- A shield that turns with the shaft and throws dust and water off before they reach a bearing's rubber seal.
- Positions are from the ball plane, along the axis.
- Carried by a ground steel ring, 55 mm h6 outside, turning at up to 500 rpm. A tapped hole in that ring starts at 18 mm on one side.
- It runs inside a fixed ring with a 76.5 mm bore and its face at 13.5 mm. It must not touch that bore, and old grease must get out past it.
- The seal's lip stands out to about 12.3 mm close to the land, and needs 1 mm more to swing open. The seal's steel rim reaches 11.7 mm.
- It must stay put without screws or glue. Outdoor use.
- 100,000 a year.

One pressing of 0.6 mm DC01 makes both shield and fixing. The disc is 75.8 mm across, leaving a 0.35 mm gap that slows dirt but lets grease pass. Its face lies flush with the fixed ring, so the press tool simply stops there.

Round the hub the disc steps outward by 0.9 mm. That puts its back at 13.8 mm, 1.5 from the lip; a flat disc would leave only 0.6, too little for the lip to open.

The hole is drawn up into a hub that measures 54.92 mm (+0.03/-0.05) after plating, a press fit of 0.03 to 0.13 mm. It grips over 2 mm and ends at 16.7, short of the tapped hole. Four shallow embossed ribs run from hub to disc with no undercut, so they form in the same press tools. Blackening would hardly keep rust off outdoors, so the finished pressing is plated with 8 µm of zinc and passivated. The zinc narrows the hub by 0.016 mm, so the die sizes it to 54.936 mm first.

The part in FreeCAD (millimetres):

```python
"""Flinger. Here z runs outward from the disc's back, which lies 12.9 mm from the ball plane."""

import math
import FreeCAD as App
import Part
from FreeCAD import Vector

SPHERE_D = 90
SEAT_D = SPHERE_D - 0.01  # used here only as a radius well outside the disc
LAND_D = 55
FLINGER_D, FLINGER_HEIGHT, FLINGER_SHEET, FLINGER_BEND_R = 75.8, 3.8, 0.6, 0.3
FLINGER_BORE = LAND_D - 0.08  # after plating with 8 µm of zinc
STEP_D, STEP_HEIGHT, STEP_SLOPE = 60, 0.9, 45
RIBS = 4
RIB_TIP_R = 35.5
RIB_LENGTH, RIB_SLOPE, RIB_TIP_WIDTH, RIB_ROOT_WIDTH = 9, 18, 1.5, 4


def tan(degrees):
    return math.tan(math.radians(degrees))


def rounded_face(corners):
    """Face in the XZ plane from (x, z, corner radius); the last corner is sharp."""
    points = [Vector(x, 0, z) for x, z, r in corners]
    edges = []
    last = points[-1]
    for i, (x, z, r) in enumerate(corners):
        p = points[i]
        if r == 0:
            edges.append(Part.LineSegment(last, p).toShape())
            last = p
            continue
        u = (points[i - 1] - p).normalize()
        v = (points[i + 1] - p).normalize()
        half = u.getAngle(v) / 2
        start = p + u * (r / math.tan(half))
        end = p + v * (r / math.tan(half))
        middle = p + (u + v).normalize() * (r / math.sin(half) - r)
        edges.append(Part.LineSegment(last, start).toShape())
        edges.append(Part.Arc(start, middle, end).toShape())
        last = end
    return Part.Face(Part.Wire(edges))


def slot(x, crest, width):
    """Upright slot across the X axis, with its top at crest."""
    r = width / 2
    foot = crest - RIB_LENGTH
    a, b = Vector(x, -r, crest - r), Vector(x, r, crest - r)
    c, d = Vector(x, r, foot + r), Vector(x, -r, foot + r)
    return Part.Wire([
        Part.Arc(a, Vector(x, 0, crest), b).toShape(),
        Part.LineSegment(b, c).toShape(),
        Part.Arc(c, Vector(x, 0, foot), d).toShape(),
        Part.LineSegment(d, a).toShape(),
    ])


def flinger_form(skin):
    """All that lies behind the flinger's back (skin 0) or its front (skin of one sheet)."""
    hub, tread, top = FLINGER_BORE / 2 + skin, STEP_HEIGHT + skin, 5 * FLINGER_HEIGHT
    foot = (STEP_D / 2 + skin * tan(STEP_SLOPE / 2), skin)
    brow = (foot[0] - STEP_HEIGHT / tan(STEP_SLOPE), tread)

    sections = []
    for x, width in ((0, RIB_TIP_WIDTH), (-RIB_LENGTH, RIB_ROOT_WIDTH)):
        crest = skin - x * tan(RIB_SLOPE) - 0.05  # the tip runs out in the disc
        sections.append(slot(x, crest, width - 2 * (FLINGER_SHEET - skin)))
    rib = Part.makeLoft(sections, True, False).translated(Vector(RIB_TIP_R, 0, 0))

    inner_r = FLINGER_BEND_R + FLINGER_SHEET - skin
    outer_r = FLINGER_BEND_R + skin
    section = rounded_face([
        (0, -20, 0),
        (SEAT_D, -20, 0),
        (SEAT_D, skin, 0),
        (foot[0], foot[1], inner_r),
        (brow[0], brow[1], outer_r),
        (hub, tread, inner_r),
        (hub, top, 0),
        (0, top, 0),
    ])
    form = section.revolve(Vector(0, 0, 0), Vector(0, 0, 1), 360)
    ribs = [rib.rotated(Vector(0, 0, 0), Vector(0, 0, 1), i * 360 / RIBS) for i in range(RIBS)]
    return form.multiFuse(ribs).removeSplitter()


flinger = Part.makeCylinder(FLINGER_D / 2, FLINGER_HEIGHT)
flinger = flinger.common(flinger_form(FLINGER_SHEET))
flinger = flinger.cut(flinger_form(0))

result = flinger.removeSplitter()
Part.show(result)
```
